Behind the flue of a gas fryer, a cover closes the cabinet's rear from just above a lower panel, which ends 180 mm over the base, to the top of the riser at 966 mm. It lies against the rear edges of two side walls and the riser, 394 mm wide overall, with pilot holes for 4.2 mm screws 188 mm either side of the middle at heights of 220, 470, 710, 765 and 940 mm; the side walls' rear flanges reach in to 181 mm from the middle. The riser stands on the side walls, and two full baskets, about 55 N together, hang some 230 mm in front of its face. Its feet begin 33 mm behind that face, and the cover, 115 mm behind it, ties the riser to the side walls. The flue's wall, 26.5 mm in front, may reach 580 °C and is estimated to bring the cover to 210 to 300 °C, in greasy air, on 2,000 fryers a year.

Heat picks the material. Galvanised steel would be the cheap choice for a rear cover, but its zinc lasts only to about 200 °C, and this panel may run at 300 °C. I take stainless 430, 1.0 mm thick, which needs no coating.

The cover helps to keep the baskets from tipping the riser forward. If it did so alone, they would pull it with 55 x (230 + 33) / (115 - 33) = 176 N, or 88 N at each edge. Even on a single 4.2 mm screw in 1 mm sheet that is only 21 MPa, so the cover stays a flat laser-cut sheet, 394 mm wide, with one fold. Both long edges are held by five screws each, in 5 mm holes that leave some play for the 4.2 mm screws. The top edge is held only at its ends, by the screws at 940 mm, and is free for 376 mm between them. I leave it plain: at 300 °C that width grows by 376 x 0.000011 x 280 = 1.2 mm, and even with no play at the screws the edge would bow about 13 mm, half the way to the flue.

The bottom edge is just as free between its end screws, at 220 mm, so I turn it 16 mm forward as a stiffener. At the top the same fold would cover 16 of the 26.5 mm behind the flue, where the warm air has to rise. That fold is 352 mm long and passes between the side walls' flanges with 5 mm to spare at each end. It starts 195 mm above the base, 15 mm over the lower panel.

The part in CadQuery (millimetres):

```python
"""Upper back."""

import math

import cadquery as cq

T = 1
FLANGE, SCREW_IN = 16, 9
POST = 19
CLEAR_D = 5
HALF = 197
SIDE_H = 742
SCREW_X, INNER = HALF - SCREW_IN, HALF - POST
LOW_BACK_H, BACK_GAP = 180, 15
BACK_SCREWS = (220, 470, 710)
RISER_SCREWS = (23, 198)
RISER_H = 224

low, top = LOW_BACK_H + BACK_GAP, SIDE_H + RISER_H
bend = low + 2 * T  # the height where the bend meets the flat sheet
c45 = math.sqrt(0.5)

sheet = (
    cq.Workplane("XY", origin=(0, 0, bend))
    .box(2 * HALF, T, top - bend, centered=(True, False, False))
)

# The flange and its bend, inside radius T, seen from the edge
flange = (
    cq.Workplane("YZ")
    .moveTo(-FLANGE, low)
    .lineTo(-T, low)
    .threePointArc((-T + 2 * T * c45, bend - 2 * T * c45), (T, bend))
    .lineTo(0, bend)
    .threePointArc((-T + T * c45, bend - T * c45), (-T, low + T))
    .lineTo(-FLANGE, low + T)
    .close()
    .extrude(INNER - 2 * T, both=True)
)

screws = (
    cq.Workplane("XZ")
    .pushPoints([
        (s * SCREW_X, z)
        for s in (-1, 1)
        for z in (*BACK_SCREWS, *(SIDE_H + z for z in RISER_SCREWS))
    ])
    .circle(CLEAR_D / 2)
    .extrude(3 * T, both=True)
)

result = sheet.union(flange).cut(screws)
```
